- Job: a bed for the lower run of a drag chain along the side of a stone saw, and a base for two fittings behind it.
- Datum: the chain's fixed end, on its centre line; forward is positive.
- The chain is 156 mm wide and 70 mm high. It is held by two M5 screws 30 mm forward, 39 mm each side. At full travel it lies down as far as 1,340 mm forward.
- A connector box, 300 mm long and 5.5 kg, is centred at -390 mm. It has M6 threads 45 mm each side and 110 mm fore and aft.
- A water valve hangs underneath at -170 mm, on M5 screws 25 mm each side.
- Steel brackets support it from below at 1,310, 485 and -340 mm.
- Splash water. 25 a year.

Chain, box and valve stand in one line, so a single channel carries all three. It runs from 1,400 mm forward, 60 mm beyond the chain's last contact, to 560 mm behind, just past the box: 1,960 mm in all.

The section is a U folded from 3 mm sheet, 180 mm wide outside. That leaves 9 mm on each side of the chain, enough to lie freely without wandering. The sides stand 50 mm above the floor. They guide the chain and stiffen the sheet over the 825 mm between brackets.

S235 is laser-cut with its eight screw holes and folded twice. The channel is welded to the brackets, galvanised with the side frame and then painted. Its ends stay open, so water runs out and cables can enter from behind.

CAD program (build123d, mm):

```python
"""Y trough, drawn in the saw's coordinates: the brief's datum lies at (2660, 1960, 1845), forward is -y and up is +z."""

import math
from collections import namedtuple
from build123d import *

UP = (0, 0, 1)
DOWN = (0, 0, -1)
LEFT = (-1, 0, 0)
REAR = (0, 1, 0)
FRONT = (0, -1, 0)
SIDES = (1, -1)
SKIN = 2
SKIN_BEND = 3
CHAIN = (156, 70, 12)
CHAIN_END = 60
CHAIN_Z = 2245
Y_CHAIN_X = 2660
Y_CHAIN_R = 200
Y_CHAIN_STATIONS = (1960, 1280, 900)
TROUGH = (180, 50, 3)
Y_TROUGH_ENDS = (560, 2520)
HANG = (Align.CENTER, Align.CENTER, Align.MAX)
PITCH = {3: 0.5, 5: 0.8, 6: 1, 8: 1.25, 10: 1.5, 12: 1.75, 16: 2, 20: 2.5, 24: 3}
CLEARANCE = {3: 3.4, 5: 5.5, 6: 6.6, 8: 9, 10: 11, 12: 13.5, 16: 17.5}


def front(y=0):
    """Sketch in x and z; it extrudes to the front."""
    return Plane.XZ.offset(-y)


def outline(plane, corners):
    """A polygon; a third number rounds that corner."""
    with BuildSketch(plane) as sketch:
        Polygon(*[c[:2] for c in corners], align=None)
        for u, v, radius in (c for c in corners if len(c) == 3):
            fillet(sketch.vertices().sort_by_distance((u, v, 0))[0], radius)
    return sketch.sketch


def inset(corners, by):
    """An open line of corners, moved to its left."""
    points = [Vector(*c) for c in corners]
    lefts = [Vector(0, 0, 1).cross((b - a).normalized()) for a, b in zip(points, points[1:])]
    moved = [p + (m + n) * (by / (1 + m.dot(n))) for p, m, n in zip(points, lefts[:1] + lefts, lefts + lefts[-1:])]
    return [(p.X, p.Y) for p in moved]


def folded(plane, corners, thickness=SKIN, radius=SKIN_BEND):
    """The section of a folded sheet; its outside runs through the corners, turning left."""
    inner = inset(corners, thickness)
    outside = [corners[0], *[(*c, radius + thickness) for c in corners[1:-1]], corners[-1]]
    inside = [inner[0], *[(*c, radius) for c in inner[1:-1]], inner[-1]]
    return outline(plane, outside + inside[::-1])


def four(u, v):
    return [(u, v), (-u, v), (-u, -v), (u, -v)]


def aimed(point, way):
    """A place at the point whose -z runs along the way."""
    return Plane(Vector(point), z_dir=-Vector(way)).location


def where(place, *point):
    return (place * Pos(*point)).position


def holes(points, way, d, depth, start=0):
    with Locations(*[aimed(Vector(p) + Vector(way) * start, way) for p in points]):
        Cylinder(d / 2, depth, align=HANG, mode=Mode.SUBTRACT)


class Fixing(namedtuple("Fixing", "standard d length way grip points")):
    """A pattern of like screws: where their heads bear, the way they point, and the thickness that they clamp."""

    @property
    def places(self):
        return [aimed(p, self.way) for p in self.points]

    @property
    def thread_depth(self):
        return self.length - self.grip + 2 * PITCH[self.d]

    def at(self, *places):
        """The same pattern on each of some like-turned places."""
        way = where(places[0], *self.way) - places[0].position
        return self._replace(way=tuple(way), points=[tuple(where(place, *p)) for place in places for p in self.points])

    def mirrored(self):
        return self._replace(way=(-self.way[0], *self.way[1:]), points=[(-x, y, z) for x, y, z in self.points])

    def both_sides(self):
        return self.places + self.mirrored().places

    def threads(self, depth=None):
        """Its tapped holes, as a bought unit lists them."""
        along = lambda p, s: tuple(Vector(p) + Vector(self.way) * s)
        return [{"male": False, "d": self.d, "pitch": PITCH[self.d], "from": along(p, self.grip), "to": along(p, self.grip + (depth or self.thread_depth))} for p in self.points]


def clearance(*fixings):
    for f in fixings:
        holes(f.points, f.way, CLEARANCE[f.d], f.grip)


Y_CHAIN = Plane((Y_CHAIN_X, Y_CHAIN_STATIONS[0], CHAIN_Z - 2 * Y_CHAIN_R), x_dir=FRONT, z_dir=LEFT).location
Y_TROUGH_Z = CHAIN_Z - 2 * Y_CHAIN_R - CHAIN[1] / 2
CONNECTOR_AT, WATER_VALVE_AT = (Y_CHAIN_X, 2350, Y_TROUGH_Z), (Y_CHAIN_X, 2130, Y_TROUGH_Z - TROUGH[2])


def along_chain(stations, k):
    """From a chain's fixed end toward its bend."""
    return (stations[k] - stations[0]) * math.copysign(1, stations[2] - stations[0])


def chain_ends(place, radius, stations, inside=False):
    """The fixed and the moving end bracket; each is screwed on by its -y wall."""
    return place, place * Pos(along_chain(stations, 1), 2 * radius, 0) * Rot(0 if inside else 180, 0, 0)


Y_CHAIN_ENDS = chain_ends(Y_CHAIN, Y_CHAIN_R, Y_CHAIN_STATIONS, inside=True)
CAP_SCREW = "ISO4762"
BUTTON = "ISO7380"


def chain_screws(chain, length=0, grip=0):
    return Fixing(CAP_SCREW, 5, length, REAR, grip, [(CHAIN_END / 2, -chain[1] / 2 - grip, s * chain[0] / 4) for s in SIDES])


CONNECTOR_SCREWS = Fixing(CAP_SCREW, 6, 12, UP, TROUGH[2], [(x, y, -TROUGH[2]) for x, y in four(45, 110)])
WATER_VALVE_SCREWS = Fixing(BUTTON, 5, 10, DOWN, TROUGH[2], [(s * 25, 0, TROUGH[2]) for s in SIDES])
Y_CHAIN_SCREWS = chain_screws(CHAIN, 8, TROUGH[2]).at(Y_CHAIN_ENDS[0]), chain_screws(CHAIN, 16, 10).at(Y_CHAIN_ENDS[1])


def trough_section(plane, middle, z):
    width, height, sheet = TROUGH
    return folded(plane, [(middle - width / 2, z + height), (middle - width / 2, z - sheet), (middle + width / 2, z - sheet), (middle + width / 2, z + height)], sheet, 4)


with BuildPart() as trough:
    extrude(trough_section(front(Y_TROUGH_ENDS[1]), Y_CHAIN_X, Y_TROUGH_Z), Y_TROUGH_ENDS[1] - Y_TROUGH_ENDS[0])
    clearance(Y_CHAIN_SCREWS[0], CONNECTOR_SCREWS.at(Pos(*CONNECTOR_AT)), WATER_VALVE_SCREWS.at(Pos(*WATER_VALVE_AT)))

result = trough.part
```
